A sliding table's guide lies under a sheet cover with a slot 116 mm wide, and a fixed steel strip bridges that slot; this part holds one end of the strip, closes the slot's end and stops the table if it overruns. From the deck's top, the guide's centre line and the slot's end: the cover's top is at 25 mm; the strip's underside is at 41.5 mm, with 131 mm between its turned-down edges and M4 screws at ±55 mm, 7 mm in; the deck has M5 threads at ±40 mm, 16 mm in; the guide rail begins 33 mm in; and two buffers with M4 studs 8 mm long sit at ±29 mm, 31 mm high, facing the table. A loaded table of 13 kg may strike both buffers at 0.8 m/s, each yielding 300 N/mm; yearly need 1,200.

The blow sets the load. 13 kg at 0.8 m/s carries 4.2 J; two buffers take it in 3.7 mm and pass on 2.2 kN.

The part is a T-shaped block of milled 6061-T6. The stem, 110 mm wide, goes through the slot with 3 mm each side and stands on the deck. The head, 128 mm wide, overhangs the slot's sides by 6 mm and its end by 3 mm, 1 mm above the cover, so it hides the cut edge without pressing on the sheet. Its top at 41.5 mm carries the strip.

The blow acts 31 mm up and tips the block over its outer foot edge, 15 mm from the screws: 2,200 x 31 / 15 = 4.5 kN, or 2.3 kN for each M5. The screw heads are sunk 10 mm, under the strip.

The block ends 31 mm in, 2 mm before the rail. The buffers' threads are 10 mm deep, enough for their studs.

CAD program (OpenSCAD, mm):

```openscad
// Y end block. z = 0 is the deck's top; y = 0 is the head's outer edge, 3 mm outside the slot's end, and y runs towards the table.

$fn = 96;
eps = 0.01;

PITCH = 0.7;      // M4
CLEAR = 5.5;      // M5
SINK = 10;        // M5 counterbore
SHEET = 1.5;      // covers; the inner bend radius is one thickness

PLATE_T = 10;
BASE_TOP = 165;
FRAME_TOP = 130;
STRIP_TOP = 183;
STRIP_HOLES = [for (x = [-55, 55]) [x, 10]];
Y_BUFFERS = [for (x = [-29, 29]) [x, 31]];  // x, z
END_L = 34;
END_W = 128;
END_STEM_W = 110;
END_STEM_Y = 4;
END_STEM_R = 4;
END_HOLES = [for (x = [-40, 40]) [x, 19]];
END_SINK = 10;
END_H = STRIP_TOP - SHEET - FRAME_TOP - PLATE_T;
END_STEM_H = BASE_TOP + 1 - FRAME_TOP - PLATE_T;

// Holes go down from z = 0.
module hole(d, depth) {
    translate([0, 0, -depth])
        cylinder(d = d, h = depth + eps);
}

module counterbored(thickness, sink) {
    hole(CLEAR, thickness + eps);
    hole(SINK, sink);
}

module tapped_blind(m, depth) {
    hole(m, depth);
    hole(m - PITCH, depth + 2 * PITCH);
}

module head() {
    translate([-END_W / 2, 0, END_STEM_H])
        cube([END_W, END_L, END_H - END_STEM_H]);
}

// A block with its upright corners rounded.
module stem() {
    linear_extrude(END_STEM_H + eps)
        offset(r = END_STEM_R)
            offset(delta = -END_STEM_R)
                translate([-END_STEM_W / 2, END_STEM_Y])
                    square([END_STEM_W, END_L - END_STEM_Y]);
}

difference() {
    union() {
        head();
        stem();
    }

    for (p = END_HOLES)
        translate([p[0], p[1], END_H])
            counterbored(END_H, END_SINK);

    for (p = STRIP_HOLES)
        translate([p[0], p[1], END_H])
            tapped_blind(4, 9);

    for (p = Y_BUFFERS)
        translate([p[0], END_L, p[1]])
            rotate([-90, 0, 0])
                tapped_blind(4, 10);
}
```
